Job: take the drive from a small pinion to a coarser wheel in a servo's gear train, spinning freely on a shaft that turns at another speed. Datum: the shaft's shoulder, z up, mm.

The shaft is 0.7 across above its 1.0 shoulder. The output gear, pressed on the same shaft, has its underside at 2.85. The driver stands 4.0 away: 9 teeth, module 0.16, 20°, shift +0.5, tips 1.87 across, toothed from −0.25 to 0.95. We want 41 teeth against it. On that same axis the driven wheel has 22 teeth, module 0.26, tips 5.95 across, from 1.05 to 2.6; drive it with 9 teeth. The case leaves 7.1 across.

Stall torque here is 4.1 mN·m and top speed 1,610 rpm. Grease is applied once, at assembly. Allow 0.1 end play. We need 300,000 a year.

With 41 teeth of module 0.16 the wheel is 6.8 across, which fits the 7.1 room. It is 0.8 wide, and so passes 0.25 below the driven wheel.

The 9-tooth pinion above it is shifted outward by 0.55 of a module. That keeps its root at 1.92, so a 0.73 bore leaves a rim of 0.6 and can run right through. One long bore holds the gear upright on its shaft.

The gear is 2.75 high against 2.85 of room, which is the end play. Its last 0.1 is a plain hub, 1.6 across, so a smooth ring and not the tooth ends rubs on the output gear.

Acetal is moulded in one shot, which keeps both sets of teeth true to one bore. Three gates in a ring fill the wheel evenly, and their scars lie in dimples underneath. The pinion's tips are chamfered to lead the driven wheel in.

CAD program (FreeCAD, mm):

```python
"""Second gear."""

import math
import FreeCAD as App
import Part
from FreeCAD import Vector

RUN = 0.03
HUB_PLAY = 0.1
SMALL_LEAD_IN = 0.05
OUTPUT_X, PIN_X = -4.0, 0.0
STAGES = [(0.16, 8, 41), (0.16, 9, 41), (0.26, 9, 22), (0.23, 7, 27)]
PRESSURE_ANGLE, BACKLASH, TOOTH_CHAMFER = 20, 0.02, 0.1  # half of the backlash comes off each gear; the pinions' tips lead the wheels in
PINION_SHIFTS, PINION_ADDENDUM, WHEEL_ADDENDA = (0.55, 0.5, 0.55, 0.5), 0.85, (1.15, 1.2, 1.1, 1.1)  # in modules
ROOT_GAP, ROOT_ROUND = 0.25, 0.45  # in modules: clearance under the mate's tips, and least height of the round root
FACING = (0, 0, 180, 0)  # the side of each wheel where its pinion stands
MOTOR_X = PIN_X + STAGES[0][0] * (STAGES[0][1] + STAGES[0][2]) / 2
DECK_Z = 9.7
SEAT_H = 0.25
WHEEL_WIDTHS, WHEEL_GAP, HUB_H, HUB_DS = (0.8, 0.8, 1.55), 0.25, 0.1, (1.15, 1.6)
GATES, GATE_RING_R, GATE_DIMPLE_D, GATE_DIMPLE_DEPTH = 3, 1.85, 0.9, 0.2  # the gates' scars lie sunk in each wheel's underside
FIRST_Z = DECK_Z + SEAT_H
SECOND_Z = FIRST_Z + WHEEL_WIDTHS[0] + WHEEL_GAP
THIRD_Z = SECOND_Z + WHEEL_WIDTHS[1] + WHEEL_GAP
OUTPUT_Z = THIRD_Z + WHEEL_WIDTHS[2] + WHEEL_GAP
AXLE_D = 0.7
ORIGIN, Z_AXIS = Vector(0, 0, 0), Vector(0, 0, 1)


def circles_at(shape, z, d):
    return [e for e in shape.Edges if isinstance(e.Curve, Part.Circle) and abs(e.Curve.Center.z - z) < 1e-4 and abs(e.Curve.Radius - d / 2) < 1e-4]


def involute(angle):
    return math.tan(angle) - angle


def stage_radii(stage):
    """Profile shift, tip radius and root radius of the pinion, then of the wheel, whose shift makes up the distance between the axes."""
    module, pinion, wheel = STAGES[stage]
    angle, centres = math.radians(PRESSURE_ANGLE), PIN_X - OUTPUT_X if stage else MOTOR_X - PIN_X
    working_angle = math.acos(module * (pinion + wheel) / 2 * math.cos(angle) / centres)
    pinion_shift = PINION_SHIFTS[stage]
    wheel_shift = (involute(working_angle) - involute(angle)) * (pinion + wheel) / (2 * math.tan(angle)) - pinion_shift
    pinion_tip = module * (pinion / 2 + pinion_shift + PINION_ADDENDUM)
    wheel_tip = module * (wheel / 2 + wheel_shift + WHEEL_ADDENDA[stage])
    floor = centres - module * ROOT_GAP
    return (pinion_shift, pinion_tip, floor - wheel_tip), (wheel_shift, wheel_tip, floor - pinion_tip)


def gear_plan(module, teeth, shift, tip_r, root_r):
    """Involute teeth, one of them on +X. The round roots undercut a small pinion enough to clear its wheel's tips."""
    angle = math.radians(PRESSURE_ANGLE)
    pitch_r = module * teeth / 2
    base_r = pitch_r * math.cos(angle)
    thickness = module * (math.pi / 2 + 2 * shift * math.tan(angle)) - BACKLASH / 2

    def point(r, tooth, side):
        half = thickness / (2 * pitch_r) + involute(angle) - involute(math.acos(min(base_r / r, 1)))
        turn = 2 * math.pi * tooth / teeth + side * half
        return Vector(r * math.cos(turn), r * math.sin(turn), 0)

    def flank(points):
        curve = Part.BSplineCurve()
        curve.interpolate(points)
        return curve.toShape()

    foot_r = max(base_r, root_r + ROOT_ROUND * module)
    radii = [foot_r + (tip_r - foot_r) * (k / 4) ** 2 for k in range(5)]
    edges = []
    for tooth in range(teeth):
        edges.append(flank([point(r, tooth, -1) for r in radii]))
        edges.append(Part.Arc(point(tip_r, tooth, -1), point(tip_r, tooth, 0), point(tip_r, tooth, 1)).toShape())
        edges.append(flank([point(r, tooth, 1) for r in reversed(radii)]))
        edges.append(Part.Arc(point(foot_r, tooth, 1), point(root_r, tooth + 0.5, 0), point(foot_r, tooth + 1, -1)).toShape())
    return Part.Face(Part.Wire(edges))


def pinion_plan(stage):
    module, teeth, _ = STAGES[stage]
    return gear_plan(module, teeth, *stage_radii(stage)[0]).rotated(ORIGIN, Z_AXIS, FACING[stage] + 180)


def wheel_plan(stage):
    module, _, teeth = STAGES[stage]
    return gear_plan(module, teeth, *stage_radii(stage)[1]).rotated(ORIGIN, Z_AXIS, FACING[stage] + 180 / teeth)


def pinion_teeth(stage, z0, z1):
    """A pinion from z0 to z1, its tips chamfered at the top, where the wheel comes down into mesh."""
    end_r = stage_radii(stage)[0][1] - TOOTH_CHAMFER
    teeth = pinion_plan(stage).translated(Vector(0, 0, z0)).extrude(Vector(0, 0, z1 - z0))
    cone = Part.makeCone(end_r + z1 - z0, end_r, z1 - z0, Vector(0, 0, z0))
    # the cone's seam lies in a gap between two teeth
    cone = cone.rotated(ORIGIN, Z_AXIS, FACING[stage] + 180 + 180 / STAGES[stage][1])
    return teeth.common(cone)


def wheel_teeth(stage, width):
    """A wheel on z = 0, with the dimples of its gates."""
    wheel = wheel_plan(stage).extrude(Vector(0, 0, width))
    for gate in range(GATES):
        turn = 2 * math.pi * gate / GATES
        centre = Vector(GATE_RING_R * math.cos(turn), GATE_RING_R * math.sin(turn), 0)
        wheel = wheel.cut(Part.makeCylinder(GATE_DIMPLE_D / 2, GATE_DIMPLE_DEPTH, centre))
    return wheel


stage = 1
height = OUTPUT_Z - HUB_PLAY - SECOND_Z
shaft_d = AXLE_D

gear = wheel_teeth(stage, WHEEL_WIDTHS[stage])
gear = gear.fuse(pinion_teeth(stage + 1, WHEEL_WIDTHS[stage], height - HUB_H))
gear = gear.fuse(Part.makeCylinder(HUB_DS[stage] / 2, height)).removeSplitter()
gear = gear.cut(Part.makeCylinder((shaft_d + RUN) / 2, height))
gear = gear.makeChamfer(SMALL_LEAD_IN, circles_at(gear, 0, shaft_d + RUN))

result = gear
Part.show(result)
```
